When a pair of shears closes, a small elastomer bumper on one finger ring meets the other ring; this part holds it at the right height. The ring has a 3.4 mm spot face with a 2.5 mm hole through it, and 2.0 mm of metal from there to the finger opening, into which nothing may protrude. With the shears shut, the opposite ring is 5.35 mm from the spot face. The bumper has a body 4.2 mm across and 2 mm high, and a stem 1.9 mm across and 1.8 mm long. A hard squeeze puts 100 N along the axis. The place is often damp. Production is 3,000 a year, one to each pair.

The seat fills the part of the gap that the bumper leaves: 5.35 - 2.0 = 3.35 mm. Metal here keeps the soft length short, so the closing position shifts less under a squeeze.

The body widens from 3.2 mm, which fits the spot face, to 4.2 mm, which supports the whole bumper. Its shoulder takes the load: 100 N on the ring of metal round the hole, about 3.1 mm², is 32 MPa.

A 2.4 mm pin is glued into the hole with 0.1 mm for the adhesive. At 1.8 mm long it stays inside the ring's wall. The cup on top is 2 mm across and 2.2 mm deep, so the bumper's stem has room for glue beneath it. It is turned from 303 stainless, which cuts freely and stands the damp, then reversed to drill the cup.

CAD program (CadQuery, mm):

```python
"""Bumper seat."""

import cadquery as cq

STUD_D = 2.5
CUP_L, CUP_ROOT_D, BUMPER_D = 3.35, 3.2, 4.2
PIN_L = 1.8
STEM_D = 2
CUP_DEPTH = 2.2
LEAD_IN = 0.25
GLUE = 0.1

pin_r = (STUD_D - GLUE) / 2

seat = (
    cq.Workplane("XZ")
    .polyline([
        (0, -PIN_L),
        (pin_r - LEAD_IN, -PIN_L),
        (pin_r, -PIN_L + LEAD_IN),
        (pin_r, 0),
        (CUP_ROOT_D / 2, 0),
        (BUMPER_D / 2, CUP_L),
        (0, CUP_L),
    ])
    .close()
    .revolve(360, (0, 0), (0, 1))
    .faces(">Z")
    .workplane(origin=(0, 0, CUP_L))
    .hole(STEM_D, CUP_DEPTH)
)

result = seat
```
